Design the cross member that ties the two upright columns of a bench bag sealer, so that they stay parallel and the head slides freely between settings.

- The columns are tubes, 20 mm wide and 40 deep, with their inner faces 498 mm apart.
- Each inner face has two M5 threaded inserts on the middle of the column's depth, 200 and 242 mm above the bench. Their heads stand 1 mm proud, which leaves 496 mm between heads.
- A bag pushed in sideways with 20 N at 350 mm height can rack the frame. Taken by this part alone, that is 3.5 N m at each column.
- A drive joint turns in front and comes within 25 mm of the columns' middle plane.
- It is in plain view behind the bags and gets wiped down.
- 1,500 a year.

Racking bends the member in its upright plane, so it wants height there and little depth. A folded channel does this with one piece of 2 mm DC01: laser cut, bent and powder coated. A welded tube with end plates would add parts and distortion.

The web is 56 mm high. Lips 12 mm deep turn back towards the columns and stiffen its edges. The web's front lies 18 mm ahead of the columns' middle plane, 7 mm clear of the drive joint.

At each end the web turns into an ear, 496 mm apart over the outsides, which seats on the insert heads. The ears are 94 mm high, taller than the web, to reach both inserts. With the screws 42 mm apart, 3.5 N m puts 3500 / 42 = 83 N on each, little for an M5. The holes are 5.5 mm.

The lips stop 4 mm short of the ears, so the bends don't run into each other.

The model, in FreeCAD:

```python
"""Brace. The origin is midway between the columns, on the web's front and at half its height:
206 mm above the bench and 18 mm ahead of the columns' middle plane. +Y points back, +Z up."""

import FreeCAD as App
import Part
from FreeCAD import Vector

CLEAR = {3: 3.4, 4: 4.5, 5: 5.5, 6: 6.6, 8: 9}
SHEET = 2
LEG_X = 259
LEG_W = 20
LEG_INSIDE = LEG_X - LEG_W / 2
COLUMN_Y = 216
BRACE_Y, BRACE_Z, BRACE_H, BRACE_BOLTS = 198, 206, 56, (242, 200)
RIVET_NUT = {5: (7, 10, 1, 10, 4.5), 8: (11, 16, 1.5, 12, 4)}  # body, head, its height, depth as set, start of the thread
BRACE_SEAT = LEG_INSIDE - RIVET_NUT[5][2]


def bent(t, length, height, width):
    """Channel of sheet along X, open towards +Y, with an inside radius of t in each bend."""

    def block(y, w, radius):
        box = Part.makeBox(length, height, w, Vector(-length / 2, y, -w / 2))
        edges = [e for e in box.Edges if e.BoundBox.XLength > 1 and e.BoundBox.YMax < y + 0.01]
        return box.makeFillet(radius, edges)

    outside = block(0, width, 2 * t)
    inside = block(t, width - 2 * t, t)
    return outside.cut(inside)


end, half, lip, ear, ear_h = BRACE_SEAT, BRACE_H / 2, 12, 34, 94
brace = bent(SHEET, 2 * (end - 3 * SHEET), lip, BRACE_H)
ears = bent(SHEET, 2 * (half - 2 * SHEET), ear, 2 * end).rotated(Vector(0, 0, 0), Vector(0, 1, 0), 90)
plates = []
for x in (-end, end - SHEET):
    plate = Part.makeBox(SHEET, ear - 2 * SHEET, ear_h, Vector(x, 2 * SHEET, -ear_h / 2))
    plates.append(plate.makeFillet(2, [e for e in plate.Edges if e.BoundBox.XLength > 1]))
brace = brace.multiFuse([ears] + plates).removeSplitter()
bolts = [
    Part.makeCylinder(CLEAR[5] / 2, 2 * end, Vector(-end, COLUMN_Y - BRACE_Y, z - BRACE_Z), Vector(1, 0, 0))
    for z in BRACE_BOLTS
]
brace = brace.cut(bolts)

result = brace
Part.show(result)
```
